Design the piece that joins a shuttle table to its guide blocks and belt, passing round a fixed cover. Origin: the middle of the four blocks, on their tops; x runs along the travel.
- Blocks: centres at (±28, ±45), M3 holes on 20 x 25 mm.
- Table: underside at z = 17, M4 screws at (±33, ±76), 4 mm pins at (15, ±76).
- Cover: underside at 11, edges at y = ±66.5. Ribs at y = ±42 to 48 and lips at ±63.5 to 66.5 reach down to 6.5.
- Belt clamp: M3 holes at (-16, 22) and (2, 22), top at 0. Its upright, 30 mm long round x = -7, fills y = 4.5 to 15.5 up to 9.5.
- Pulleys, 24 mm across, pass under the middle up to 4.8.
- A cable arm and a socket go on the outer side: M3 pairs 18 mm apart at x = ±33, z = 4.5.

It carries 5 kg, 45 N of screwing force and 125 N from the belt. 400 a year, half left-handed.

The cover runs between saddle and table, so only two cheeks outside its edges can reach the table. The piece is 100 x 160 x 17 mm, milled from 6061 in four set-ups on a three-axis mill: from above, from below, and from each outer side for its threads.

The back is 9.5 mm thick and stays 1.5 mm under the cover. Grooves 9 mm wide and 4.5 mm deep let the ribs pass and leave 5 mm of metal. The cheeks begin at y = 72, which is 5.5 mm from the cover's edge. They are 8 mm thick, so an M4 thread has 2 mm on each side.

A tunnel 28 mm wide and 5.5 mm high clears the pulleys by 0.7 mm. The web over it is 4 mm thick. An opening of 36 x 14.5 mm lets the clamp's upright through.

The block screws are sunk 4.5 mm, so their heads stay clear of the cover. Both outer sides have the threads for arm and socket, so one piece serves left and right.

The model, in CadQuery:

```python
"""Saddle. Here z = 0 is the face under the rails, 16 mm below the blocks' tops, so the brief's heights are 16 less."""

import cadquery as cq


def grid(us, vs):
    return [(u, v) for u in us for v in vs]


def both(half, middle=0):
    return (middle - half, middle + half)


PITCH = {3: 0.5, 4: 0.7}
CLEAR = {3: 3.4}
COUNTERBORE = {3: 6.5}
LEAD_IN = 0.4
JAW_X = -7
JAW_L = 30
JAW_SCREWS = both(9, JAW_X)
MGN = {"high": 16, "holes": grid(both(10), both(12.5))}
Y_RAILS = both(45)
Y_BLOCKS = grid(both(28), Y_RAILS)
SADDLE_L, SADDLE_W, SADDLE_TOP, SADDLE_BACK, Y_JAW_Y = 100, 160, 33, 25.5, 22
TABLE_SCREWS = grid(both(33), both(76))
TABLE_DOWELS = grid([15], both(76))
Y_ARM_X = -33
FIXTURE_X = 33  # socket for the fixture's air and sensors
Y_ARM_SCREWS = grid(both(9, Y_ARM_X) + both(9, FIXTURE_X), [20.5])


def mirrored(half):
    """A whole outline from its right half."""
    return half + [(-u, v) for u, v in reversed(half)]


def tap(body, plane, places, d, depth):
    """Blind threaded holes, with the core drilled three pitches deeper."""
    return (
        body.copyWorkplane(plane)
        .pushPoints(places)
        .cboreHole(d - PITCH[d], d, depth, depth + 3 * PITCH[d])
    )


def block_screws(kind, blocks):
    return [(x + u, y + v) for x, y in blocks for u, v in kind["holes"]]


def make_saddle():
    under, side = MGN["high"], SADDLE_W / 2
    top = cq.Workplane("XY", origin=(0, 0, SADDLE_TOP))
    back = cq.Workplane("XY", origin=(0, 0, SADDLE_BACK))

    outline = mirrored([(14, 21.5), (14, under), (side, under), (side, SADDLE_TOP), (side - 8, SADDLE_TOP), (side - 8, 21), (62, 21), (62, SADDLE_BACK)])
    saddle = cq.Workplane("YZ").polyline(outline).close().extrude(SADDLE_L / 2, both=True)

    grooves = (
        cq.Workplane("XY", origin=(0, 0, 21))
        .pushPoints([(0, y) for y in Y_RAILS])
        .rect(SADDLE_L, 9)
        .extrude(SADDLE_BACK - 21)
    )
    jaw_window = (
        cq.Workplane("XY", origin=(JAW_X, (1.5 + 16) / 2, under))
        .rect(JAW_L + 6, 16 - 1.5)
        .extrude(SADDLE_BACK - under)
        .edges("|Z")
        .fillet(3)
    )
    saddle = saddle.cut(grooves).cut(jaw_window)

    saddle = saddle.copyWorkplane(top).pushPoints(TABLE_DOWELS).cskHole(4, 4 + 2 * LEAD_IN, 90, depth=8)
    saddle = (
        saddle.copyWorkplane(back)
        .pushPoints(block_screws(MGN, Y_BLOCKS) + grid(JAW_SCREWS, [Y_JAW_Y]))
        .cboreHole(CLEAR[3], COUNTERBORE[3], 4.5, SADDLE_BACK - under)
    )
    saddle = tap(saddle, top, TABLE_SCREWS, 4, 9)
    saddle = tap(saddle, cq.Workplane("XZ", origin=(0, -side, 0)), Y_ARM_SCREWS, 3, 6)
    saddle = tap(saddle, cq.Workplane("ZX", origin=(0, side, 0)), [(z, x) for x, z in Y_ARM_SCREWS], 3, 6)
    return saddle


result = make_saddle()
```
